Between a floor scrubber's gear motor and its removable pad driver sits this plate, which passes on 27 N·m at 200 rpm, anticlockwise seen from above. Measured down from the shaft's shoulder, 25 across, the 19.05 mm shaft is 29 long, with an M8 thread in its end and a 6.35 × 25 key whose top lies 12.3 from the axis; the driver hangs on three studs at 62 mm radius, each with a 14 mm neck 5.4 long and a 24 mm head above it, and its supporting faces lie 30 below the shoulder. The operator must hang and release the driver from below by hand, water falls past outside a radius of 105, and 2,000 plates a year are wanted.

Three bayonet slots let the driver go on with a push and a twist. Each has a 25.6 mm entry for the stud's head and a 14.3 mm slot for its neck, 24° long. The plate's turning direction drives the closed ends against the studs, so torque holds the driver on while the motor drives. Each stud carries 27 / 0.062 / 3 = 145 N.

Torque doesn't hold it when the motor slows with the driver raised: the driver runs on, and in plain slots 24° would bring its heads to the entries, where it would drop off. So each closed end has a pocket in the disc's upper face, 25 mm across and 1.5 deep. The stud's head sinks into it under the driver's weight, and the pocket's wall on both sides of the slot catches it. A push from below still lifts the heads 0.9 clear of the disc for the twist.

The slots, pockets, hub and ribs all draw in one direction, so the plate is die cast in A380 aluminium. Only the bore and the keyway are cut afterwards. The disc is 4.5 thick, and 3 under the pockets, which leaves the necks 0.9 of play along the slots and 2.4 in the pockets. An 11 mm rim and three ribs stiffen it, and its 90 mm radius keeps it out of the falling water.

The hub is 30 tall, 1 mm more than the shaft, so a washer and end screw clamp it against the shoulder. The key presses on it with about 2,450 N / (2.8 × 25 mm²) = 35 MPa.

CAD program (OpenSCAD, mm):

```openscad
// Drive plate. z = 0 is its underside, 30 below the shaft's shoulder, and z points up.
//
// DRIVE_Z and HUB_TOP are heights above the floor.

$fn = 96;

EYE = 14.3;
DRIVE_R = 90;
STUD_R = 62;
TWIST = 24;
POCKET_D = 25;
POCKET_DEPTH = 1.5;
DRIVE_Z = 62;
HUB_TOP = 92;
SHAFT_D = 19.05;
KEY = 6.35;
KEYWAY = 12.4;

PLATE = 4.5;
HUB_H = HUB_TOP - DRIVE_Z;
DRAFT = 3;
eps = 0.01;

function polar(centre, radius, angle) = centre + radius * [cos(angle), sin(angle)];

function unit(v) = v / norm(v);

// The arc of radius r that rounds corner b of the path a, b, c.
function fillet(a, b, c, r, steps = 6) =
    let (
        u = unit(a - b),
        v = unit(c - b),
        half = acos(u * v) / 2,
        centre = b + unit(u + v) * r / sin(half),
        first = b + u * r / tan(half) - centre,
        start = atan2(first[1], first[0]),
        sweep = (cross(u, v) < 0 ? 1 : -1) * (180 - 2 * half)
    )
    [for (i = [0 : steps]) polar(centre, r, start + sweep * i / steps)];

// The outline of a slot along the stud circle, at height z.
function arc_slot(width, z) =
    let (
        inner = STUD_R - width / 2,
        outer = STUD_R + width / 2,
        end = polar([0, 0], STUD_R, TWIST),
        outline = concat(
            [for (a = [0 : 2 : TWIST]) polar([0, 0], inner, a)],
            [for (a = [7.5 : 7.5 : 172.5]) polar(end, width / 2, TWIST + 180 - a)],
            [for (a = [0 : 2 : TWIST]) polar([0, 0], outer, TWIST - a)],
            [for (a = [7.5 : 7.5 : 172.5]) polar([STUD_R, 0], width / 2, -a)]
        )
    )
    [for (p = outline) [p[0], p[1], z]];

module slot() {
    draft = tan(DRAFT);
    bottom = arc_slot(EYE - 2 * eps * draft, -eps);
    top = arc_slot(EYE + 2 * (PLATE + eps) * draft, PLATE + eps);
    n = len(bottom);
    polyhedron(
        points = concat(bottom, top),
        faces = concat(
            [[for (i = [0 : n - 1]) n - 1 - i]],
            [[for (i = [0 : n - 1]) n + i]],
            [for (i = [0 : n - 1]) [i, (i + 1) % n, n + (i + 1) % n]],
            [for (i = [0 : n - 1]) [i, n + (i + 1) % n, n + i]]
        )
    );
}

// A round cutter of radius r at z = 0 that widens upwards and opens the face at height h.
module drafted_hole(r, h, below = 0) {
    translate([0, 0, -below])
        cylinder(h = below + h + eps, r1 = r - below * tan(DRAFT), r2 = r + (h + eps) * tan(DRAFT));
}

module rib() {
    length = 76;
    width = 4;
    height = 7;
    inset = 2 * height * tan(2);
    translate([50.5, 0, 3])
        linear_extrude(height = height, scale = [1 - inset / length, 1 - inset / width])
            square([length, width], center = true);
}

module plate() {
    rim_top = [DRIVE_R - 3.5, 11];
    rim_foot = [DRIVE_R - 4, PLATE];
    hub_foot = [15.8, PLATE];
    hub_top = [15, HUB_H];
    rotate_extrude($fn = 144)
        polygon(concat(
            [[8.4, 0], [DRIVE_R, 0], [DRIVE_R - 0.4, 11], rim_top],
            fillet(rim_top, rim_foot, hub_foot, 1.5),
            fillet(rim_foot, hub_foot, hub_top, 2),
            [hub_top, [9.2, HUB_H]]
        ));
}

module drive_plate_casting() {
    difference() {
        union() {
            plate();
            for (angle = [70, 190, 310])
                rotate(angle) rib();
        }

        // bayonet slots: running torque keeps the studs in the closed ends, and pockets there catch their heads when a raised driver runs on
        for (angle = [0, 120, 240])
            rotate(angle) {
                rotate(TWIST) translate([STUD_R, 0, 0]) drafted_hole(12.8, PLATE, eps);
                slot();
                translate([STUD_R, 0, PLATE - POCKET_DEPTH]) drafted_hole(POCKET_D / 2, POCKET_DEPTH);
            }
    }
}

module bore() {
    translate([0, 0, -eps]) cylinder(h = HUB_H + 2 * eps, d = SHAFT_D);
}

module keyway() {
    translate([0, -KEY / 2, -eps]) cube([KEYWAY, KEY, HUB_H + 2 * eps]);
}

difference() {
    drive_plate_casting();
    union() {
        bore();
        keyway();
    }
}
```
